An electric actuator lies along a fire nozzle and pushes or pulls its sleeve with 445 N. This part ties the actuator's rear end to the nozzle.

Datum: the rod's axis, with z = 0 at the actuator's rear face, positive forward.
- Actuator: an M12 × 1 stud runs back 20 from that face, is threaded over its last 8 and takes a nut 5 thick. Ahead of the face its body is 24 across round the axis.
- Nozzle ring: a flat seat 24 wide, 18.5 below the axis, from z = 18.5 to 34.2, with two M4 threads at z = 27, 6 either side of centre.
- Clamping nut of the nozzle: its top is 19.5 below the axis, from −14 to +18. It must not be touched.

The actuator is fitted and removed sideways, away from the nozzle. Outdoors, in spray; 300 a year.

The stud has to drop in sideways, so the rear block is an open fork, 12.2 wide and 14 long. With the 5 mm nut that uses 19 of the stud's 20 mm.

From the fork a foot runs forward to the ring, 1 mm above the clamping nut. It is 6 thick, which leaves 0.5 under the actuator's body. The M4 screws are therefore countersunk.

At the screw holes, the foot's weakest section, the push acts about 15.8 mm above the section's centre: 445 × 15.8 = 7.0 N m. This gives roughly 120 MPa with the direct pull, against about 240 at yield for 6061-T6. The screws resist 445 × 18.5 over 7.2 mm, or about 570 N each.

It is milled from bar in three set-ups, tumbled and anodised.

The model, in OpenSCAD:

```openscad
// Actuator holder. It reaches back over the clamping nut, and takes the actuator's stud in its fork.
//
// The rod's axis is x = y = 0, and x points away from the nozzle. The actuator's rear face lies at z = 120 here.

$fn = 96;
eps = 0.01;

COLLAR_Z = 106;
LUG_D = 131;
CARRIER_END = 155;
CARRIER_SCREW_Z = 147;
ROD_R = 85;
ACTUATOR_Z = 120;
FORK_W = 12.2;
FORK_END = 10;
HOLDER_SEAT_R = LUG_D / 2 + 1;
HOLDER_W = 24;
HOLDER_FOOT = 6;
HOLDER_SCREW_Y = 6;

seat = HOLDER_SEAT_R - ROD_R;

module fork_slot() {
    hull()
        for (x = [0, FORK_END])
            translate([x, 0]) circle(d = FORK_W);
}

// A countersunk hole down along -z, its head at z = 0.
module countersunk_hole(r, head_r, depth) {
    translate([0, 0, -depth - eps]) cylinder(h = depth + eps, r = r);
    translate([0, 0, -head_r]) cylinder(h = head_r + eps, r1 = 0, r2 = head_r + eps);
}

difference() {
    translate([seat, -HOLDER_W / 2, COLLAR_Z]) {
        cube([FORK_END - seat, HOLDER_W, ACTUATOR_Z - COLLAR_Z]);
        cube([HOLDER_FOOT, HOLDER_W, CARRIER_END - COLLAR_Z]);
    }
    translate([0, 0, COLLAR_Z - eps])
        linear_extrude(ACTUATOR_Z - COLLAR_Z + 2 * eps) fork_slot();
    for (y = [-HOLDER_SCREW_Y, HOLDER_SCREW_Y])
        translate([seat + HOLDER_FOOT, y, CARRIER_SCREW_Z])
            rotate([0, 90, 0]) countersunk_hole(2.25, 4.6, HOLDER_FOOT);
}
```
